- Keeps a steering pinion on its upright shaft, below a vehicle's frame.
- Datum: the pinion's upper end face, z = 0.
- Pinion: 25 mm bore, keyway beside it reaching radius 15.8.
- Shaft: ends at z −2.5, with an M6 thread in its centre. The pinion must be pulled down on the shaft's lower shoulder.
- Fixed gear teeth pass beside the pinion, up to z 5, as near as 31.5 mm from the shaft's axis.
- Vehicle frame: flat, at z 8.
- Load: screw clamping and vibration only; the teeth are straight and give no thrust.
- Damp, dusty air. 600 a year.

The washer must press on the pinion, never on the shaft. Its boss therefore reaches only 2 mm into the bore, which leaves 0.5 mm above the shaft's end. At 24 mm diameter the boss has 0.5 mm all round in the 25 mm bore: it only guides the washer into place, and the screw's countersunk head then centres it.

The flange is 42 mm across. It covers the keyway with more than 4 mm to spare, so the key cannot creep out, and stays 10.5 mm clear of the passing teeth.

A countersunk M6 keeps the top flat: the flange is 2.5 mm thick, well under the frame. The countersink is 3.4 mm deep, more than the flange alone could hold, and the boss supplies the missing depth.

It is a small round part under light load, so it is turned from free-cutting bar, parted off and countersunk from the other side, then zinc plated against damp.

The model, in CadQuery:

```python
"""End washer."""

import cadquery as cq

CLEARANCE = {3: 3.4, 4: 4.5, 5: 5.5, 6: 6.6, 8: 9, 10: 11}
COUNTERSUNK_HEAD = 2.24  # times the thread, ISO 10642
STEER_BORE = 25
WASHER_D, WASHER_THICK = 42, 2.5

WASHER_BOSS = (STEER_BORE / 2 - 0.5, 2)  # enters the pinion's bore with 0.5 mm all round: radius, height

washer = (
    cq.Workplane("XY")
    .circle(WASHER_D / 2)
    .extrude(WASHER_THICK)
    .faces(">Z")
    .edges()
    .chamfer(0.3)
    .faces("<Z")
    .workplane()
    .circle(WASHER_BOSS[0])
    .extrude(WASHER_BOSS[1])
    .faces(">Z")
    .workplane()
    .cskHole(CLEARANCE[6], COUNTERSUNK_HEAD * 6, 90)
)

result = washer
```
